A spray gun's bracket must return to the same place on a robot's tool flange each time it has been off for cleaning. This small piece centres it.

- Tool flange: a recess 31.5 mm H7 in diameter and 6 mm deep, to ISO 9409-1-50-4-M6.
- Bracket: aluminium plate, 8 mm thick, with a 16 mm reamed hole on the same axis. The piece stays in the bracket for good and may not stand out on its far side.
- Bracket and flange must meet face to face.
- Four screws carry the load, and a pin elsewhere sets the angle; the piece only locates.
- It should find the recess easily when the bracket is offered up by hand.
- 200 a year.

Since it only locates, 6061 is strong enough. Head and shank must share one axis, so the piece is turned from bar.

The head is 31.48 mm across, 0.02 mm under the recess's nominal size, which fixes how closely the gun returns. It is 5 mm high in a 6 mm recess: it can't touch the bottom and hold the faces apart. A 1 mm chamfer helps it in.

The shank is 16.04 mm across, a 0.04 mm press fit in the 16 mm hole, so it needs no screw. At 7 mm long it ends 1 mm inside the bracket's far face. The head's underside seats on the bracket and sets the depth of the press. A 10 mm hole runs through the middle.

The model, in FreeCAD:

```python
"""Centring boss."""

import FreeCAD as App
import Part
from FreeCAD import Vector

LEAD = 0.5  # lead-in chamfer
EDGE = 0.3  # broken edge
ISO_RECESS = 31.5
BOSS = dict(h=5, shank=16, shank_l=7, bore=10, play=0.02, grip=0.04)  # centres the bracket in the tool flange's recess


def corners(profile):
    """A profile's (diameter, z) or (diameter, z, chamfer) corners as points on the XZ plane."""
    points, out = [Vector(p[0] / 2, 0, p[1]) for p in profile], []
    for k, (p, corner) in enumerate(zip(points, profile)):
        sides = (points[k - 1], points[(k + 1) % len(points)])
        out += [p + (q - p).normalize() * corner[2] for q in sides] if len(corner) > 2 else [p]
    return out


def section(profile):
    """The half section of a round piece."""
    points = corners(profile)
    return Part.Face(Part.makePolygon(points + [points[0]]))


def centring_boss_profile():
    """z = 0 on the bracket; the head fits the recess of ISO 9409-1-50-4-M6."""
    head, shank = ISO_RECESS - BOSS["play"], BOSS["shank"] + BOSS["grip"]
    bore, bottom, top = BOSS["bore"], -BOSS["shank_l"], BOSS["h"]
    return [(bore, bottom, EDGE), (shank, bottom, LEAD), (shank, 0), (head, 0), (head, top, 1), (bore, top, EDGE)]


def make_centring_boss():
    return section(centring_boss_profile()).revolve(Vector(0, 0, 0), Vector(0, 0, 1), 360)


result = make_centring_boss()
Part.show(result)
```
